At each end of a track unit the rubber belt turns round two large wheels. Design the wheel body; its tyre, 241 mm across and 70 mm wide, is moulded on afterwards and must never creep or peel off.

Take the wheel's inner face as datum. In the centre sits a steel bearing sleeve, from 0 to 38 mm, stepped from 52 to 47 mm outside, with a 4 mm wide groove, 45 mm across, at the step. Outboard of it the wheel needs a 46 mm bore, from 38 to 50 mm, for a push-in cap.

The belt's pull in reverse and an obstacle together load one wheel with up to 3.3 kN radially. It runs in snow, mud and stones from −40 to +40 °C. Light weight matters, as there are four on each unit: 12,000 a year.

At 12,000 a year a moulded wheel pays for its tool and saves weight, so I choose polyamide 6 with 30 % glass, moulded round the steel sleeve. Its material flows into the sleeve's groove and locks it endways.

A dished web joins the hub to a rim of 82 mm radius. The dish carries the load from the tyre's middle, at 35 mm, back to the hub, where the bearings are. At the hub the web alone sees about 3,300 / (55 × 3.6) = 17 MPa of direct stress. Five pairs of 4 mm spokes outboard and ten ribs inboard stiffen it against side knocks. The spokes also take the load's lever of 35 − 13 = 22 mm about the web's root, 73 Nm: the worst placed one bears a fifth, 14.5 Nm, and being 36 mm high at the hub and 3.6 mm thick on average, it sees 14,500 / (3.6 × 36² / 6) = 19 MPa. Both together stay far below the 100 MPa or so that the moist material bears. Walls stay near 3.6 mm so that they cool alike, and ribs have 0.6° of draft.

For the tyre, the rim carries a flange that ends in a 40 mm wide ring at 100 mm radius, a T in section. The tyre's rubber closes round it, so endways and outward it is held by shape and does not depend on the bond alone. Against creep round the wheel, a plain round flange would leave only the bond and the rubber's grip. So the flange has ten 8 mm holes at 89 mm radius, through which the rubber of both sides joins; they leave 3 mm of flange toward the rim and 3.4 mm toward the ring. The worst case is a wheel locked by ice, with the belt dragging at its tyre as hard as it presses, 3.3 kN: at the holes that is 3,300 × 120.5 / 89 = 4,470 N. Each plug of rubber would have to shear at both faces of the flange, so even without the bond it sees only 4,470 / (10 × 2 × 50) = 4.5 MPa, where a tyre's natural rubber has a tensile strength of 15 MPa or more.

CAD program (FreeCAD, mm):

```python
"""Idler."""

import math
import FreeCAD as App
import Part
from FreeCAD import Vector

ROAD_W = 50
TYRE_W = 70
RIM_R, KEY_R, WALL, DRAFT = 82, 100, 3.6, 0.6
KEY_HOLES = (10, 8, 89)  # the tyre's rubber joins through the flange, against creep: number, diameter, at radius
SPOKES = 5
OUTER_AT = 24
WHEEL_SLEEVE = (52, 47, 38)
SLEEVE_GROOVE = (45, 4)
CAP_SEAT = 46
TIP_R = 208

ORIGIN, X, Z = Vector(0, 0, 0), Vector(1, 0, 0), Vector(0, 0, 1)


def face(points):
    """The flat face inside those corners."""
    return Part.Face(Part.makePolygon([*points, points[0]]))


def section(*points, across=0):
    """Half of a round piece's section, as (radius, height)."""
    return face([Vector(r, across, h) for r, h in points])


def turned(*points):
    """The round piece of that half section."""
    return section(*points).revolve(ORIGIN, Z, 360)


LARGE_R, SMALL_R = WHEEL_SLEEVE[0] / 2, WHEEL_SLEEVE[1] / 2
SLEEVE_SKIN = [(LARGE_R, 0), (LARGE_R, OUTER_AT), (SLEEVE_GROOVE[0] / 2, OUTER_AT), (SLEEVE_GROOVE[0] / 2, OUTER_AT + SLEEVE_GROOVE[1]),
               (SMALL_R, OUTER_AT + SLEEVE_GROOVE[1]), (SMALL_R, WHEEL_SLEEVE[2])]


def wheel_hub(widest):
    """The wheel's hub, round the steel sleeve and on to the cap's seat; widest is where its outside parts."""
    return turned(*SLEEVE_SKIN, (CAP_SEAT / 2 - 0.1, WHEEL_SLEEVE[2]), (CAP_SEAT / 2 + 0.05, ROAD_W), (SMALL_R + 2.8, ROAD_W),
                  (SMALL_R + 3.1, OUTER_AT + 4), (LARGE_R + 3, OUTER_AT + 1), (LARGE_R + 3.3, widest), (LARGE_R + 3, 0))


def rib(points, thick, across=0):
    """A radial rib of that side outline (radius, height), drafted upward from its lowest point."""
    low, high = min(h for _, h in points), max(h for _, h in points)
    top = thick / 2 - (high - low) * math.tan(math.radians(DRAFT))
    drafted = face([
        Vector(0, across - thick / 2, low),
        Vector(0, across + thick / 2, low),
        Vector(0, across + top, high),
        Vector(0, across - top, high),
    ]).extrude(Vector(TIP_R, 0, 0))
    return section(*points, across=across - thick).extrude(Vector(0, 2 * thick, 0)).common(drafted)


RIB_ROOT = [(SMALL_R + 1.5, OUTER_AT + 4), (LARGE_R + 1.5, OUTER_AT)]


def idler_rim():
    """The rim, with the keyed flange that the tyre is moulded round."""
    mid = TYRE_W / 2
    half = [(RIM_R - WALL + 0.5, mid - 3), (RIM_R - 0.5, mid - 3), (RIM_R, WALL / 2), (KEY_R - WALL, WALL / 2), (KEY_R - WALL + 0.4, 20), (KEY_R - 0.4, 20)]
    count, d, at = KEY_HOLES
    hole = Part.makeCylinder(d / 2, TYRE_W, Vector(at, 0, 0))
    holes = [hole.rotated(ORIGIN, Z, i * 360 / count) for i in range(count)]
    return turned((RIM_R - WALL, mid), *((r, mid + h) for r, h in half), (KEY_R, mid), *((r, mid - h) for r, h in half[::-1])).cut(holes)


DISH = [(LARGE_R + 1.5, 13), (RIM_R - 2, TYRE_W / 2)]  # the idler's web, from hub to rim


def dish(bottom, top):
    """A layer of the web, between those heights from its middle."""
    return turned(*((r, h + top) for r, h in DISH), *((r, h + bottom) for r, h in DISH[::-1]))


(hub, low), (rim, mid) = DISH
inner = rim - 30, mid - 30 * (mid - low) / (rim - hub)
side = 4.5  # the spoke's two blades, off its centre line
spoke = [rib([*DISH, (rim, TYRE_W - 4), (rim - 9, TYRE_W - 5), (hub - 2.5, ROAD_W - 1), *RIB_ROOT], 4, s * side) for s in (1, -1)]
stub = rib([inner, DISH[1], (rim, TYRE_W - 5), (rim - 7, TYRE_W - 7), (rim - 16, mid + 14), (inner[0] + 2, mid + 6)], 3.6)
back = rib([(r, -h) for r, h in (*DISH, (rim, 5), (hub, 2))], 3.4).rotated(ORIGIN, X, 180)
pitch = 360 / SPOKES

# the seams of the web and the hub lie inside the ribs, so that the faces between ribs stay whole
strip = Part.makeBox(KEY_R, 2 * side, TYRE_W, Vector(0, -side, 0))
upper = dish(-WALL / 4, WALL / 2)
lower = dish(-WALL / 2, 0).rotated(ORIGIN, Z, pitch / 4)
web = lower.fuse([upper.cut(strip), upper.rotated(ORIGIN, Z, 180).common(strip)])
seam = math.degrees(math.asin(side / (LARGE_R + 2)))
idler = idler_rim().fuse([wheel_hub(low).rotated(ORIGIN, Z, seam), web])

blades = [
    *((blade, 0) for blade in spoke),
    *((stub, pitch / 2 + a) for a in (-13, 0, 13)),
    *((back, a * pitch / 4) for a in (1, -1)),
]
ribs = [
    blade.rotated(ORIGIN, Z, angle + i * pitch)
    for i in range(SPOKES)
    for blade, angle in blades
]

result = idler.fuse(ribs).removeSplitter()
Part.show(result)
```
